When the thumb opens a small vent near the top of a clarinet, the low notes jump up a twelfth. This part lines the vent and gives its pad a seat. All distances are from the bore's axis.

- The body has a 5 mm hole for it, with a flat counterbore 7.5 mm across, 13.8 mm out.
- The bore's wall is 7.4 mm out. Condensed water runs along it on this side and must not enter the vent, so the inner mouth stands at least 4 mm clear of the wall. A cleaning cloth still needs 8 mm to the far wall.
- The passage is 3 mm across and at least 12 mm long.
- A soft pad, 9 mm across, closes flat on the outer end, 15.8 mm out.
- It must be airtight in the body.
- Quantity: 4,000 a year.

It lives in warm, wet air and is a plain round piece, so I turn it from nickel silver bar and silver-plate it.

The inner end lies 2 mm from the bore's axis. That puts the mouth 5.4 mm clear of the wet wall and leaves 9.4 mm for the cloth. With the pad's face at 15.8 mm the passage is 13.8 mm long, drilled 3 mm.

The shank is 4.85 mm in its 5 mm hole, and the 0.15 mm is for shellac, which seals it and lets a repairer warm it out again. A 7 mm flange sits on the counterbore and fixes how far the tube goes in, so the pad's height needs no adjusting. The flange's top edge is chamfered by 0.5 mm. The pad then meets a flat ring from 3 to 6 mm across and is not cut by a corner.

The model, in CadQuery:

```python
"""Register tube. z = 0 is the floor of the body's counterbore, 13.8 mm from the bore's axis; z points out of the body."""

import cadquery as cq

bore, shank, flange, top, foot = 3, 5, 7, 15.8, 2
LINER_SEAT, GLUE_GAP = 13.8, 0.15

result = (
    cq.Workplane("XY")
    .circle(flange / 2)
    .extrude(top - LINER_SEAT)
    .faces(">Z")
    .edges()
    .chamfer(0.5)
    .union(
        cq.Workplane("XY")
        .circle((shank - GLUE_GAP) / 2)
        .extrude(foot - LINER_SEAT)
    )
    .cut(
        cq.Workplane("XY", origin=(0, 0, foot - LINER_SEAT))
        .circle(bore / 2)
        .extrude(top - foot)
    )
)
```
